A pool-cleaning robot whose hull floods must sink onto its wheels, so it needs at least 3 N of net lift as high up as possible. The place is under the rear of its lid. Measured aft from midway between the axles, sideways from the centre plane and up from the pool floor, the lid's inner skin lies at z = 292 in the middle and falls to about 278 at y = ±106. Vent louvres end at x = 71 and hinge plates begin at x = 150; the opening that the lid swings out of is ±121 wide here, and the filter's roof below reaches z = 227. It works in chlorinated water down to 3 m, and 20,000 are needed a year.

Lift high in the hull means filling the space right up against the lid, so the block's top follows the inner skin, with 0.1 mm left for adhesive. Closed-cell foam, expanded in a shut mould, gives that curved top without cutting and takes up no water.

In plan it runs from x = 78 to 144, between louvres and hinges, and is 212 mm wide at the front and 200 at the tail, which clears the opening as the lid swings. The flat base at z = 253 stays 26 mm above the filter's roof. That leaves 39 mm of height in the middle and about 34 on average: 66 × 206 × 34 mm is 0.46 litres. At 110 kg/m³ the net lift is about 4 N. The sides have 1 degree of draft and the upright corners an 8 mm radius. How much the foam shrinks under 3 m of water is to be tested.

The model, in FreeCAD:

```python
"""Float. Bonded under the lid, it brings the centre of buoyancy above the centre of mass, so that the robot sinks onto its wheels."""

import math
import FreeCAD as App
import Part
from FreeCAD import Vector

WALL = 3
DRAFT = 1
HULL = (
    ((-243, 0, 70), (-241, 70, 70), (-231, 128, 70), (-196, 160, 70), (-140, 161, 70), (-50, 161, 70), (50, 161, 70), (140, 156, 70), (198, 140, 70), (207, 70, 70), (209, 0, 70)),
    ((-241, 0, 120), (-239, 70, 120), (-229, 127, 120), (-195, 159, 130), (-140, 159, 145), (-50, 159, 150), (50, 159, 150), (140, 154, 150), (197, 138, 150), (206, 70, 150), (208, 0, 150)),
    ((-239, 0, 160), (-238, 71, 161), (-228, 126, 161), (-195, 161, 180), (-142, 158, 205), (-50, 158, 220), (50, 156, 230), (140, 150, 235), (196, 136, 235), (204, 71, 235), (206, 0, 235)),
    ((-215, 0, 205), (-215, 69, 207), (-207, 120, 202), (-182, 152, 213), (-136, 157, 235), (-50, 157, 252), (50, 152, 268), (139, 143, 273), (192, 131, 273), (200, 69, 284), (202, 0, 286)),
    ((-181, 0, 236), (-180, 56, 235), (-174, 93, 232), (-156, 113, 238), (-120, 118, 249), (-50, 117, 268), (45, 110, 283), (120, 101, 283), (165, 91, 285), (176, 53, 291), (178, 0, 293)),
    ((-120, 0, 265), (-119, 30, 265), (-113, 50, 263), (-101, 62, 265), (-80, 68, 270), (-40, 69, 282), (10, 65, 291), (50, 55, 293), (80, 42, 297), (92, 22, 299), (95, 0, 298)),
    ((-50, 0, 290), (-49, 10, 290), (-46, 18, 290), (-42, 23, 290), (-35, 26, 290), (-25, 27, 290), (-15, 26, 290), (-7, 22, 290), (-1, 16, 290), (3, 8, 290), (4, 0, 290)),
)
FLOAT_X, FLOAT_Y, FLOAT_Z = (78, 144), 106, 253


def slope(degrees):
    return math.tan(math.radians(degrees))


def outline(points, z, grow, r):
    """A closed wire at height z through counterclockwise corners. It is grown outward, and its corners are rounded by r."""
    flat = [Vector(px, py, z) for px, py in points]
    out = [(b - a).normalize().cross(Vector(0, 0, 1)) for a, b in zip(flat[-1:] + flat[:-1], flat)]
    arcs = []
    for p, a, b in zip(flat, out, out[1:] + out[:1]):
        centre = p + (a + b) * ((grow - r) / (1 + a.dot(b)))
        arcs.append(Part.Arc(centre + a * r, centre + (a + b).normalize() * r, centre + b * r))
    edges = []
    for arc, following in zip(arcs, arcs[1:] + arcs[:1]):
        edges.append(arc.toShape())
        edges.append(Part.LineSegment(arc.EndPoint, following.StartPoint).toShape())
    return Part.Wire(edges)


def prism(points, z0, z1, draft, r):
    """An outline drawn from z0 to z1, widening by the draft toward z1; it has its own size at z0."""
    return Part.makeLoft([outline(points, z, slope(draft) * (z - z0), r) for z in (z0, z1)], True, True)


def blend(points, t):
    """The place at t (0 to 1) on the clamped cubic B-spline of these control points."""
    spans = len(points) - 3
    knots = [0, 0, 0, *range(spans + 1), spans, spans, spans]
    t *= spans
    k = max(0, min(int(t), spans - 1))
    near = list(points[k:k + 4])
    for level in (1, 2, 3):
        for j in range(3, level - 1, -1):
            f = (t - knots[j + k]) / (knots[j + k + 4 - level] - knots[j + k])
            near[j] = near[j - 1] * (1 - f) + near[j] * f
    return near[3]


def sculpted(net, inset=0):
    """The smooth skin of a net of control rings, moved inward by inset. It is open at its ends, which are level."""
    flipped = lambda p: (p[0], -p[1], p[2])
    rings = [[Vector(*p) for p in (flipped(ring[1]), *ring, flipped(ring[-2]))] for ring in net]
    spans = len(net[0]) - 1

    def on_ring(ring, u):
        k = max(0, min(int(u), spans - 1))
        f = u - k
        weights = ((1 - f) ** 3, 3 * f**3 - 6 * f * f + 4, -3 * f**3 + 3 * f * f + 3 * f + 1, f**3)
        return sum((p * (w / 6) for p, w in zip(ring[k:], weights)), Vector())

    def column(u):
        return [on_ring(ring, u) for ring in rings]

    def spot(u, v):
        here = blend(column(u), v)
        round_way = blend(column(u + 1e-3), v) - here
        return here - (blend(column(u), v + 1e-3) - here).cross(round_way).normalize() * inset

    grid = [[spot(k / 3, row / 24) for k in range(3 * spans + 1)] for row in range(25)]
    for points in grid:
        points[0].y = points[-1].y = 0
    levels = net[0][0][2] + inset, net[-1][0][2] - inset
    for points, level in zip((grid[0], grid[-1]), levels):
        for p in points:
            p.z = level
    surface = Part.BSplineSurface()
    surface.approximate(Points=grid, DegMin=3, DegMax=3, Continuity=2, Tolerance=0.04, ParamType="ChordLength")
    right = surface.toShape()
    skin = Part.makeCompound([right, right.mirror(Vector(0, 0, 0), Vector(0, 1, 0))])
    skin.sewShape()
    return skin


(x0, x1), y = FLOAT_X, FLOAT_Y
foam = prism([(x0, -y), (x1, 6 - y), (x1, y - 6), (x0, y)], FLOAT_Z, 300, -DRAFT, r=8)

# The skin parts the foam in two, and the float is the piece below it
pieces, _ = foam.generalFuse([sculpted(HULL, WALL + 0.1)])
result = min(pieces.Solids, key=lambda s: s.CenterOfMass.z)
Part.show(result)
```
